A plastic box on the back of a mast holds the motor drivers of an instrument, and needs a lid that lets its cables out and its heat escape. Positions are from the box's centre, with y up. The box is 70 by 90 mm outside with 5 mm corner radii, and has screw bosses with 2.4 mm pilots at (±31, ±41.5). Five cables rise straight out of their plugs: 3 mm ones at (±12, 32.5) and (±15, -32.5), and a 5 mm one at (0, -32.5). Each wears a cable tie just inside the rim, which makes it 2 mm thicker there. A tug on a cable must not reach its plug, and the lid must come off with the plugs in place. Air enters through the box's lower end wall. Other cables hang 3.5 mm behind the rim. Two a year.

Because the lid must go on over plugged-in cables, closed holes won't do. Each cable gets a notch that is open at the nearest edge and ends in a half-round over the plug. The notches are 0.4 mm wider than their cables, 3.4 and 5.4 mm. The ties measure 5 and 7 mm, so they catch under the lid and take a tug before the plug does.

Seven slots, 22 by 3 mm at 7 mm pitch, let warm air out. They are centred 13 mm above the middle, well over the inlet in the lower wall, so the air rises past the drivers on its way.

The lid is a flat PETG plate with the box's outline, 2 mm thick, which stays clear of the cables behind. Four 3.2 mm holes take 2.9 mm tapping screws. It is printed solid with its outer face on the bed, which leaves the visible side smooth.

The part in CadQuery (millimetres):

```python
"""Box lid."""

import math
import cadquery as cq

LEFT, RIGHT = -1, 1
SIDES = (LEFT, RIGHT)
VENT_L = 22
VENT_W = 3
PRINT_PLAY = 0.2
BOX_W = 70
BOX_H = 90
BOX_R = 5
LID_T = 2
LID_SCREWS = (62, 83)
BOARD_HOLE = 3.2
MOTION_SOCKETS = {"J1": (4, 0, -32), "J2": (4, 12, 33), "J3": (4, -12, 33),  # ways, x, y: supply link, left motor, right motor
                  "J4": (3, 15, -32), "J5": (3, -15, -32)}  # left and right angle sensor
BOX_CABLES = {"J1": 5, "J2": 3, "J3": 3, "J4": 3, "J5": 3}  # diameters
XH_OFF = -0.5


def corners(w, h):
    return [(x * w / 2, y * h / 2) for x in SIDES for y in SIDES]


lid = (
    cq.Workplane("XY")
    .box(BOX_W, BOX_H, LID_T, centered=(True, True, False))
    .edges("|Z")
    .fillet(BOX_R)
    .faces(">Z")
    .workplane(origin=(0, 0, 0))
    .pushPoints(corners(*LID_SCREWS))
    .hole(BOARD_HOLE)
)

vents = (
    cq.Workplane("XY")
    .center(0, 13)
    .rarray(7, 1, 7, 1)
    .slot2D(VENT_L, VENT_W, 90)
    .extrude(LID_T)
)
lid = lid.cut(vents)

for ref, (ways, x, y) in MOTION_SOCKETS.items():  # a notch for each cable, too narrow for the tie on it
    width = BOX_CABLES[ref] + 2 * PRINT_PLAY
    notch = (
        cq.Workplane("XY")
        .center(x, math.copysign(BOX_H / 2, y))
        .slot2D(BOX_H - 2 * abs(y + XH_OFF) + width, width, 90)
        .extrude(LID_T)
    )
    lid = lid.cut(notch)

result = lid
```
